Ball bearings 6004 sit on 20 mm axles and pins in two places of a machine, and both need the same distance kept. In a conveyor drum, 12 mm lie between a bearing's inner ring and the side sheet. In a belt idler, 12 mm lie between the inner rings of two bearings, and there an M10 screw clamps the whole row with up to 25 kN. The outer rings of these two sit against a shoulder in the roller, which is also 12 mm wide. The inner ring is 27 mm across, and the outer ring, which turns, begins just outside it. Twelve go into each machine, or 480 a year.

The piece is a plain ring, 12 mm long, that must touch the inner ring only. An outside diameter of 26 mm stays 0.5 mm inside the inner ring's edge, so it cannot rub on the turning ring even if it sits a little off centre. The bore is 20.2 mm and slides over the axle by hand. In the idler the piece must not be shorter than the roller's shoulder, or the screw's force would go through the balls. It is therefore faced to between 12.00 and 12.05 mm, and the shoulder must be no wider than 12.00 mm.

The clamped idler sets the strength. After chamfers of 0.3 mm the end face measures 25.4 by 20.2 mm, but the bearing's inner ring is rounded by up to 1 mm at its bore, so they touch only from 22 mm outward, on 127 mm². At 25 kN that is 197 MPa, which steel takes easily; a plastic ring would creep and let the clamping go.

At 480 a year, free-cutting steel pays. The ring is turned and bored from bar, parted off and faced, so that both ends are square to the bore. Blackening adds almost nothing to the length.

The part in FreeCAD (millimetres):

```python
"""Spacer. Ring that bears on the inner ring of a bearing 6004."""

import FreeCAD as App
import Part
from FreeCAD import Vector

SPACER_D = (20.2, 26)
PULLEY_W = 38
BELT_OFF = 31
IDLER_OFF = BELT_OFF - PULLEY_W / 2


def turned(profile):
    """Revolves (diameter, z) points about z."""
    points = [Vector(d / 2, 0, z) for d, z in profile]
    face = Part.Face(Part.makePolygon([*points, points[0]]))
    return face.revolve(Vector(0, 0, 0), Vector(0, 0, 1), 360)


bore, d = SPACER_D
result = turned([(bore, 0), (d - 0.6, 0), (d, 0.3), (d, IDLER_OFF - 0.3), (d - 0.6, IDLER_OFF), (bore, IDLER_OFF)])
Part.show(result)
```
